A steel cover plate, 170 x 124 mm with 8 mm corners, closes a 90 mm round hand hole in the side of a box beam. Please design the seal between plate and beam. It must keep abrasive dust out of the beam, where motor cables run.

With the hole's centre as datum, four M6 screws sit at 70 mm either way along the beam and 50 mm either way across it. Each passes through a steel sleeve, 10 mm in diameter and 4 mm long, which fixes the gap between plate and beam at 4 mm. The leads pass through the middle of the hole and must not rub on the seal.

The cover comes off now and then for cable work. Quantity: 40 a year.

The sleeves fix the gap at 4 mm, so the seal only needs to be thicker than that and soft. I take 6 mm closed-cell foam. It is squeezed by a third, which makes up for paint and small unevenness, and closed cells don't let dust work through.

The outline follows the plate, 170 x 124 mm with 8 mm corners, so no ledge is left for dust to pack into. The opening is 94 mm across. That is 2 mm back from the hand hole all round, so the squeezed foam doesn't bulge into the path of the leads. The narrowest land, above and below the hole, is still 62 - 47 = 15 mm wide.

Four 10 mm holes fit round the sleeves and hold the gasket in place while the plate goes on. Laser cutting needs no tool, which suits 40 a year.

CAD program (build123d, mm):

```python
"""Gland gasket."""

from collections import namedtuple
from functools import cache
from build123d import *

Plate = namedtuple("Plate", "length width thick")
GASKET_THICK = 6
GASKET_SLEEVE = 10
GLAND = Plate(170, 124, 8)
GLAND_BOLTS = (140, 100)
HAND_HOLE = 90


def grid(along, across, x=0, y=0):
    return sorted({(x + i * along / 2, y + j * across / 2) for i in (-1, 1) for j in (-1, 1)})


def blank(plate, corner, holes=()):
    """A rectangle with round corners and cut holes, given as (diameter, points)."""
    with BuildSketch() as sketch:
        RectangleRounded(plate.length, plate.width, corner)
        for diameter, points in holes:
            with Locations(*points):
                Circle(diameter / 2, mode=Mode.SUBTRACT)
    return sketch.sketch


@cache
def make_gland_gasket():
    with BuildPart() as gasket:
        extrude(blank(GLAND, 8, [(GASKET_SLEEVE, grid(*GLAND_BOLTS)), (HAND_HOLE + 4, [(0, 0)])]), GASKET_THICK)
    return gasket.part


result = make_gland_gasket()
```
